The gap between a cage's roof and the front panel leaks radio noise. Please design the part that bridges it electrically along the whole roof. Datum: x = 0 mid-width, y = 0 at the roof's front edge, z = 0 on its outer face.
- Roof: 0.25 mm thick, 43 wide over the bends at its sides.
- Panel: 0.8 to 2.6 thick, centred at y 4. Its edge lies at z 0.475, up to 0.1 nearer or farther.
- The cage is pushed through the panel from behind, mouth first.
- Contacts: at least 0.3 N each, with gaps of 3 at most.
- Folded tabs stand on the roof from y 6.35.
- Modules pass 0.2 below the roof, though the latch under them can lift them to it. Two partitions at x ±7.125 start 0.2 below it at the mouth, and reach it from y 0.85.

200,000 a year; −55 to 105 °C.

A comb of 18 arched fingers in phosphor bronze 0.06 thick, spring temper, made in a fine progressive die and nickel plated.

The fingers are 1.825 wide with 0.55 between them. Each rises 0.7, so the panel presses it by 0.225. It is fixed at the front band, and its toe slides on the roof. As a propped beam 4.9 long it gives about 3.3 N/mm: 0.7 N at the nominal gap and 0.4 N where the gap is 0.1 wider. Where it is 0.1 narrower, I accept a slight set.

The front slope rises gently, at 19°, because the panel's edge meets it first. The toes end at y 6.14, and slide to about 6.3 at the narrowest gap, still just short of the tabs.

Laps fold round the roof's edge with 0.03 of play, stand only 0.09 into the bay and end at y 0.55, clear of the partitions and of a level module. A module that the latch lifts rubs on them; their round fold leads it in. The 1.2 band has a 0.5 hole in front of each finger for a plug weld.

The model, in FreeCAD:

```python
"""Top spring."""

import FreeCAD as App
import Part
from FreeCAD import Vector
from math import copysign, cos, radians, sin

PORT_W = 14
T = 0.25
PITCH = PORT_W + T
BAYS = (-PITCH, 0, PITCH)
RELIEF, CORNER = 0.3, 0.15
SPRING_T, BAND, SLIT, WELD_D = 0.06, 1.2, 0.55, 0.5
PER_BAY = 6
FINGER_PITCH = PITCH / PER_BAY
SPRING_R, ARCH_H, TOE = 2 * SPRING_T, 0.7, 0.15
ARCH = (19, 30, 4)  # angles up and down, and the radius between them
LAP_L, LAP_R = 0.55, 0.14  # inside the bay; it slips over the wall with 0.03 of play
LAP_INSET, NICK = 0.55, 0.3
LAP_LEGS = [(0, 180, LAP_R), (LAP_L, 0, 0)]


def bent(x, start, heading, legs, t):
    """Section of a bent strip at x, along its middle line."""
    (y, z), way = start, radians(heading)
    path = [(y, z, way)]  # the start, then the middle and the end of each piece
    for length, angle, radius in legs:
        if length:
            for part in (length / 2, length):
                path.append((y + part * cos(way), z + part * sin(way), way))
            y, z, way = path[-1]
        if angle:
            r = copysign(radius + t / 2, angle)
            cy, cz = y - r * sin(way), z + r * cos(way)
            for turned in (way + radians(angle) / 2, way + radians(angle)):
                path.append((cy + r * sin(turned), cz - r * cos(turned), turned))
            y, z, way = path[-1]

    back = path[::-1]
    left, right = [
        [Vector(x, y - side * sin(way), z + side * cos(way)) for y, z, way in run]
        for side, run in ((t / 2, path), (-t / 2, back))
    ]
    edges = []
    for run, points, other in ((path, left, right), (back, right, left)):
        for k in range(0, len(run) - 2, 2):
            if run[k][2] == run[k + 2][2]:
                edges.append(Part.LineSegment(points[k], points[k + 2]).toShape())
            else:
                edges.append(Part.Arc(points[k], points[k + 1], points[k + 2]).toShape())
        edges.append(Part.LineSegment(points[-1], other[0]).toShape())
    return Part.Face(Part.Wire(edges))


def arch(up, down, radius):
    """Legs of a finger that rises from the wall, and comes down on it again."""
    def slope(angle):
        return (ARCH_H - SPRING_T - (radius + SPRING_R + SPRING_T) * (1 - cos(radians(angle)))) / sin(radians(angle))

    return [(0, up, SPRING_R), (slope(up), -up - down, radius), (slope(down), down, SPRING_R), (TOE, 0, 0)]


def spans(half, cuts, gap):
    """What a gap at each cut leaves of a band from -half to half."""
    ends = [-half, *[x + side * gap / 2 for x in cuts for side in (-1, 1)], half]
    return list(zip(ends[::2], ends[1::2]))


def comb(count, nicks):
    """Spans of a spring's fingers, and of its laps."""
    half = (count * FINGER_PITCH - SLIT) / 2
    slits = [(k - count / 2) * FINGER_PITCH for k in range(1, count)]
    return spans(half, slits, SLIT), spans(half - LAP_INSET, nicks, NICK)


TOP_FINGERS, TOP_LAPS = comb(PER_BAY * len(BAYS), [bay + side * PITCH / 4 for bay in BAYS for side in (-1, 1)])
FINGER_LEGS = arch(*ARCH)


def band(fingers):
    """The flat band that carries the fingers, with a plug-weld hole in front of each."""
    half = fingers[-1][1]
    plate = Part.makeBox(2 * half, BAND, SPRING_T, Vector(-half, 0, 0))
    holes = [Part.makeCylinder(WELD_D / 2, SPRING_T, Vector((a + b) / 2, BAND / 2, 0)) for a, b in fingers]
    relief = Part.makeBox(SLIT, BAND + RELIEF, SPRING_T, Vector(0, BAND - RELIEF, 0))
    relief = relief.makeFillet(CORNER, [e for e in relief.Edges if e.BoundBox.ZLength > SPRING_T / 2])
    return plate.cut(holes + [relief.translated(Vector(b, 0, 0)) for _, b in fingers[:-1]])


strips = []
for places, start, heading, shape in ((TOP_FINGERS, BAND, 0, FINGER_LEGS), (TOP_LAPS, 0, 180, LAP_LEGS)):
    for a, b in places:
        strips.append(bent(a, (start, SPRING_T / 2), heading, shape, SPRING_T).extrude(Vector(b - a, 0, 0)))

result = band(TOP_FINGERS).multiFuse(strips).removeSplitter()
Part.show(result)
```
